This crank is thrown through 40 degrees by a spring and stopped at each end by a polyurethane buffer. Take the shaft's centre as origin, with y toward the spring's pin. Five parts are fixed to it for good: a hub with a 29.94 mm spigot at the origin, the pin with a 19.9 mm spigot at (0, 140), two guard pegs of 10 mm at (51.7, 18.8) and (-58.3, 43.9), and, on one face, a second plate that shares the blows. At the ends of the swing a buffer 54 mm in diameter stands at (56, 140) or (-56, 140). Each stop takes up to 13 J in 4.5 mm. It runs in sealed gas for 1,000 cycles; 800 cranks are made a year.

All interfaces lie in one plane, so a flat plate serves: laser-cut from 10 mm 16MnCr5, welded soft with its hub, pin and pegs, then case-hardened and ground on its thrust face to 9.8 mm. The holes for hub, pin and pegs are cut small and reamed to 30, 20 and 10.1 mm before welding, as a laser does not hold their 0.06 to 0.1 mm of play.

Stopping 13 J in 4.5 mm means a mean force of 2.9 kN at 140 mm, with a peak of perhaps twice that. The arm therefore widens toward the hub, to about 50 mm just above it. There 2,900 x 110 / 4,100 gives 78 MPa, so even the peak stays near 155 MPa.

Beside the pin, a lug on each side is hollowed to the buffer's 27 mm radius and wraps 4.5 mm round it. A flat edge would press on a line and cut into the polyurethane.

Each guard peg has its own ear, 20 mm wide, which leaves 5 mm of metal round the 10.1 mm hole. The ears run into the arm with 6 mm radii, as sharp corners would crack in hardening.

The part in build123d (millimetres):

```python
"""Output crank. It has an ear for each guard peg."""

from math import cos, radians, sin
from build123d import *

CRANK_T = 9.8
OUTPUT_R = 140
OUTPUT_HOLE_D = 20
WELD_PLAY = 0.1
CRANK_HUB_D = 32
HUB_SPIGOT_D = 30
BUFFER_D = 54
BUFFER_CUP, CRANK_LUG_H = 4.5, 19  # how far the crank's lugs wrap round the buffers, and half the lugs' height
LATCH_REACH = 56
CRANK_LUG = LATCH_REACH - BUFFER_D / 2 + BUFFER_CUP
GUARD_D = 10
CLOSING_GUARD = (55, 20)  # radius and angle; this peg bars the switch's hand lever from turning back, from the start of the closing throw
OPENING_GUARD = (73, 143)  # this one does so in the opening throw, but only once the main contacts have parted: while they stick, the lever must be free to spring back from open


def polar(length, angle, origin=(0, 0)):
    return origin[0] + length * cos(radians(angle)), origin[1] + length * sin(radians(angle))


def both(point):
    return [point, (-point[0], point[1])]


def mirrored(points):
    """The right half of an outline, completed by its left half."""
    return [*points, *[(-p[0], *p[1:]) for p in reversed(points) if p[0]]]


GUARD_PEGS = [polar(*CLOSING_GUARD), polar(*OPENING_GUARD)]


def outline(corners, plane=Plane.XY):
    """A closed outline through corners (a, b) or (a, b, radius)."""
    with BuildSketch(plane) as sketch:
        with BuildLine():
            Polyline(*[c[:2] for c in corners], close=True)
        make_face()
        for a, b, radius in (c for c in corners if len(c) == 3):
            fillet(sketch.vertices().sort_by_distance((a, b, 0))[0], radius)
    return sketch.sketch


def cupped(shank, thickness):
    """A plate that ends at the output pin, with a cupped lug for each buffer."""
    with BuildPart() as plate:
        extrude(outline(mirrored([*shank, (CRANK_LUG, OUTPUT_R - CRANK_LUG_H, 2), (CRANK_LUG, OUTPUT_R + CRANK_LUG_H, 2), (12, OUTPUT_R + CRANK_LUG_H + 2, 12)])), thickness)
        with Locations(*both((LATCH_REACH, OUTPUT_R))):
            Hole(BUFFER_D / 2)
        fillet(plate.edges(Select.NEW).filter_by(Axis.Z), 3)
    return plate.part


thickness = CRANK_T

hub = CRANK_HUB_D / 2 + 11
with BuildPart() as crank:
    add(cupped([(hub + 4, -hub, 24), (17, OUTPUT_R - 32, 20)], thickness))
    with BuildSketch():
        for reach, angle in (CLOSING_GUARD, OPENING_GUARD):
            SlotCenterPoint(polar(reach / 2, angle), polar(reach, angle), 2 * GUARD_D)
    extrude(amount=thickness)
    fillet(crank.edges(Select.NEW).filter_by(Axis.Z), 6)
    Hole(HUB_SPIGOT_D / 2)
    with Locations((0, OUTPUT_R)):
        Hole(OUTPUT_HOLE_D / 2)
    with Locations(*GUARD_PEGS):
        Hole((GUARD_D + WELD_PLAY) / 2)

result = crank.part
```
